On a folding quadcopter, this arm carries one rotor and its drive, and swings 146° anticlockwise from open to stowed. From the pivot, a 3.95 mm journal, the rotor axis lies 56 mm along and 8 mm to the left. Heights count from the plate it turns on: the root fills 0 to 2.3 mm under a spring of 27 N. The plate has a groove 1.7 mm wide and 1.4 mm deep, on a 3.15 mm radius, with end centres at -33° and +179° from the open arm, and 1.6 mm holes at 0° and 146° for a click. A 7 x 20 mm motor lies at 6 mm, its face 8 mm short of the rotor axis. Ball bearings of 5 mm diameter sit at 1.3 to 3.3 and 11.8 to 13.3 mm; between them turns a 7.8 mm gear, 4.2 mm high. An E-clip 3.25 mm across holds the rotor's shaft at 1 to 1.3 mm, right under the lower bearing, and is pushed on from the pivot's side. Blades sweep 0.9 mm above the upper bearing near their hub, but only 0.3 mm above its level 18 mm from the rotor axis. Lift is 0.39 N, and a push at the rotor 7 N. Yearly need: 1,000.

Motor, gear and bearings must keep their places to each other, so arm, motor saddle and gearbox are one moulding in PA6-GF30. Slides form the gearbox's open tip and its two side windows.

The gearbox is 8 mm wide with 1 mm walls, so the 7.8 mm gear's rim runs in the windows. They are 11 x 4.5 mm, which also lets the 4.2 mm high gear in. The motor's face bears on the box; a brow grips its nose by 0.03 mm and a barb stands behind its tail. Six crush ribs centre each bearing, with room between them for adhesive.

The arm is 8 x 2 mm, with a 0.3 mm pad that lifts it clear of the plate. Lift bends the section at the pivot hole to 0.39 x 56 / 3.4 = 6.4 MPa. A curved lug under the root meets the groove's ends; a 7 N push puts 7 x 56 / 3.15 = 124 N on it. Two blunt pips with 30° flanks make the click.

CAD program (build123d, mm):

```python
"""Far cranked arm: x runs from the pivot to the tip, z from the arm's underside, 0.3 mm above the plate."""

from math import degrees, radians, tan
from build123d import *

PIVOT_HOLE, ROOT_PAD = 4.1, 0.3  # the pad lifts the rest of the arm clear of the plate
LUG_R = 3.15
LUG_W = 1.4
LUG_H = 1.35
GROOVE_DEPTH = 1.4
DETENT_LIFT, DETENT_HOLE, DETENT_FLANK = 0.2, 1.6, 30
ARM_W, ARM_T, ARM_TAIL, ARM_TIP = 8, 2, 4, 61
CRANK, CRANK_X = 8, 6  # the step to the side, and where the centre line starts it at 45 degrees
ROTOR_X, MOTOR_Z = 56, 5.7
BOX_L, BOX_H, BOX_WALL, BOX_ROOF = 13, 13, 1, 2
BOX_X = ARM_TIP - BOX_L
WINDOW_L, WINDOW_H, WINDOW_Z, WINDOW_R = 11, 4.5, 5.5, 0.5
SILL_H, SILL_R = 3.4, 3.5  # raised floor over the lower bearing
SADDLE_X, SADDLE_L, SADDLE_H, SADDLE_BORE = 33, 10, 5, 7.1
BROW_L, BROW_W, BROW_T, BROW_GRIP = 4.5, 2.4, 1.2, 0.03  # a brow clamps the motor's nose on a pad, under the blade
HEEL_L, HEEL_W, HEEL_H, HEEL_PLAY = 2.5, 3, 0.6, 0.05  # a barb behind the motor keeps its face against the gearbox
SEAT_D, SHOULDER_D, SEAT_SINK = 5.2, 4.3, 1  # seats for both bearings
CRUSH_RIBS, CRUSH_D, CRUSH_R = 6, 4.95, 0.4  # crush ribs centre the bearing, and retaining compound fills the gaps between them
DRAFT, LEAD_IN, FOOT_R = 0.5, 0.3, 0.4
MOTOR_D = 7
MOTOR_L = 20
MOTOR_X = BOX_X  # its face bears on the gearbox's walls and sill, which sets the mesh
UPPER_H = 1.5
LOWER_H = 2
CLIP_WAY_L, CLIP_WAY_W = 5, 3.8  # a channel in the arm's underside, along which the clip is pushed on
RIGHT_OPEN = 40
TUCK = 6
RIGHT_SWING = 180 - RIGHT_OPEN + TUCK
ON_BASE = (Align.CENTER, Align.CENTER, Align.MIN)


def curved_slot(middle, half_angle, width):
    """A round-ended arc about the pivot; the angle reaches to the centres of its ends."""
    with BuildSketch() as slot:
        with BuildLine():
            arc = CenterArc((0, 0), LUG_R, middle - half_angle, 2 * half_angle)
        SlotArc(arc, width)
    return slot.sketch


def lug_angle(swing):
    """Half the lug's arc. It leaves the groove just long enough for the tail's pip to drop into one end at each stop."""
    return 180 - abs(swing) + degrees((DETENT_HOLE - LUG_W) / 2 / LUG_R)


def arm_outline(crank):
    half = ARM_W / 2
    slip = half / 2 * (1 if crank > 0 else -1)
    with BuildSketch() as outline:
        if crank:
            bend_end = CRANK_X + abs(crank)
            Polygon((-ARM_TAIL, -half), (CRANK_X + slip, -half), (bend_end + slip, crank - half), (ARM_TIP, crank - half),
                    (ARM_TIP, crank + half), (bend_end - slip, crank + half), (CRANK_X - slip, half), (-ARM_TAIL, half), align=None)
        else:
            Polygon((-ARM_TAIL, -half), (ARM_TIP, -half), (ARM_TIP, half), (-ARM_TAIL, half), align=None)
    return outline.sketch


def gear_room(crank, beyond=0):
    """The hollow of the gearbox. It widens toward the tip, and its floor steps down in front of the lower bearing."""
    width = ARM_W - 2 * BOX_WALL
    top = BOX_H - BOX_ROOF
    mouth = Plane.YZ.offset(ARM_TIP)
    with BuildPart() as room:
        with BuildSketch(mouth):
            with Locations((crank, (ARM_T + top) / 2)):
                Rectangle(width, top - ARM_T)
        extrude(amount=ROTOR_X - ARM_TIP, taper=DRAFT)
        with Locations((ROTOR_X, crank)):
            Cylinder(SILL_R, BOX_H, align=ON_BASE, mode=Mode.SUBTRACT)
        with BuildSketch(mouth):
            with Locations((crank, (SILL_H + top) / 2)):
                Rectangle(width, top - SILL_H)
        extrude(amount=-BOX_L, taper=DRAFT)
        if beyond:
            extrude(room.faces().sort_by(Axis.X)[-1], beyond, dir=(1, 0, 0))
    return room.part


def window(crank):
    """The side windows' outline, in the gearbox's middle plane."""
    with BuildSketch(Plane.XZ.offset(-crank)) as outline:
        with Locations((BOX_X + BOX_L / 2, WINDOW_Z + WINDOW_H / 2)):
            RectangleRounded(WINDOW_L, WINDOW_H, WINDOW_R)
    return outline.sketch


def bearing_seats():
    """The hollow of both seats, open to the underside and to the roof, each with its ribs, a lead-in and a shoulder."""
    mouth, crest = SEAT_D / 2 + 0.05, CRUSH_D / 2 - 0.05
    with BuildSketch() as ribbed:
        Circle(SEAT_D / 2)
        with PolarLocations(CRUSH_D / 2 + CRUSH_R, CRUSH_RIBS):
            Circle(CRUSH_R, mode=Mode.SUBTRACT)
    with BuildPart() as seats:
        Cylinder(SHOULDER_D / 2, BOX_H, align=ON_BASE)
        extrude(ribbed.sketch, SEAT_SINK + LOWER_H, dir=(0, 0, 1))
        extrude(Pos(0, 0, BOX_H) * ribbed.sketch, UPPER_H, dir=(0, 0, -1))
        Cone(mouth, crest, LEAD_IN, align=ON_BASE)
        with Locations((0, 0, BOX_H - LEAD_IN)):
            Cone(crest, mouth, LEAD_IN, align=ON_BASE)
    return seats.part


def clip_way(crank):
    with BuildPart() as channel:
        with BuildSketch():
            with Locations((ROTOR_X - CLIP_WAY_L / 2, crank)):
                SlotCenterToCenter(CLIP_WAY_L, CLIP_WAY_W)
        extrude(amount=SEAT_SINK)
    return channel.part


MOTOR_BED, BROW_Z = MOTOR_Z - MOTOR_D / 2, MOTOR_Z + MOTOR_D / 2 - BROW_GRIP


def motor_catches(crank):
    """The brow over the motor's nose, with its lead-in, and the barb behind its tail."""
    tip, root, heel = BOX_X - BROW_L, BOX_X + BOX_WALL, MOTOR_X - MOTOR_L - HEEL_PLAY
    middle = Plane.XZ.offset(-crank)
    with BuildPart() as catches:
        with BuildSketch(middle):
            Polygon((tip, BROW_Z + LEAD_IN), (tip + 2 * LEAD_IN, BROW_Z), (root, BROW_Z), (root, BOX_H - BOX_ROOF / 2),
                    (BOX_X, BOX_H - BOX_ROOF / 2), (tip, BROW_Z + BROW_T), align=None)
        extrude(amount=BROW_W / 2, both=True)
        with BuildSketch(middle):
            Polygon((heel - HEEL_L, ARM_T), (heel, ARM_T), (heel, MOTOR_BED + HEEL_H), (heel - HEEL_H, MOTOR_BED + HEEL_H), align=None)
        extrude(amount=HEEL_W / 2, both=True)
    return catches.part


def detent_pip(height):
    """A blunt cone on the lug's circle, crest down. It fills the detent hole along the groove, and is trimmed to the lug's width."""
    spread = 1 / tan(radians(DETENT_FLANK))
    crest = DETENT_HOLE / 2 - DETENT_LIFT * spread
    with BuildPart() as pip:
        with Locations((LUG_R, 0)):
            Cone(crest, crest + height * spread, height, align=ON_BASE)
        extrude(curved_slot(0, 90, LUG_W), height, dir=(0, 0, 1), mode=Mode.INTERSECT)
    return pip.part


crank = CRANK
swing = RIGHT_SWING

with BuildPart() as body:
    extrude(arm_outline(crank), ARM_T, dir=(0, 0, 1), taper=DRAFT)
    # gearbox, motor saddle, and the pad under the motor's nose
    for start, length, height in ((BOX_X, BOX_L, BOX_H), (SADDLE_X, SADDLE_L, SADDLE_H), (SADDLE_X, ARM_TIP - SADDLE_X, MOTOR_BED)):
        with BuildSketch():
            with Locations((start + length / 2, crank)):
                Rectangle(length, ARM_W)
        extrude(amount=height, taper=DRAFT)
    feet = body.edges().filter_by(Axis.Y).filter_by_position(Axis.Z, ARM_T - 0.1, ARM_T + 0.1)
    fillet(feet.filter_by_position(Axis.X, SADDLE_X - 1, SADDLE_X + 1), FOOT_R)
    with Locations((SADDLE_X + (SADDLE_L - FOOT_R) / 2, crank, MOTOR_BED + SADDLE_BORE / 2 - 0.01)):
        Cylinder(SADDLE_BORE / 2, SADDLE_L + FOOT_R, rotation=(0, 90, 0), mode=Mode.SUBTRACT)
    add(gear_room(crank), mode=Mode.SUBTRACT)
    extrude(window(crank), ARM_W, both=True, mode=Mode.SUBTRACT)
    add(motor_catches(crank))
    with Locations((ROTOR_X, crank)):
        add(bearing_seats(), mode=Mode.SUBTRACT)
    add(clip_way(crank), mode=Mode.SUBTRACT)
    # root pad, stop lug, detent pips and pivot hole
    with BuildSketch():
        Rectangle(2 * ARM_TAIL, ARM_W)
    extrude(amount=-ROOT_PAD)
    extrude(Pos(0, 0, -ROOT_PAD) * curved_slot(0, lug_angle(swing), LUG_W), LUG_H, dir=(0, 0, -1))
    for turn, face, floor in ((180, 0, 0), (0, LUG_H, GROOVE_DEPTH)):
        add(Pos(0, 0, -ROOT_PAD - floor - DETENT_LIFT) * Rot(0, 0, turn) * detent_pip(DETENT_LIFT + floor - face))
    Hole(PIVOT_HOLE / 2)
    chamfer(body.edges().filter_by(GeomType.CIRCLE).filter_by(lambda e: abs(e.radius - PIVOT_HOLE / 2) < 0.01).sort_by(Axis.Z)[-1], LEAD_IN)

result = body.part
```
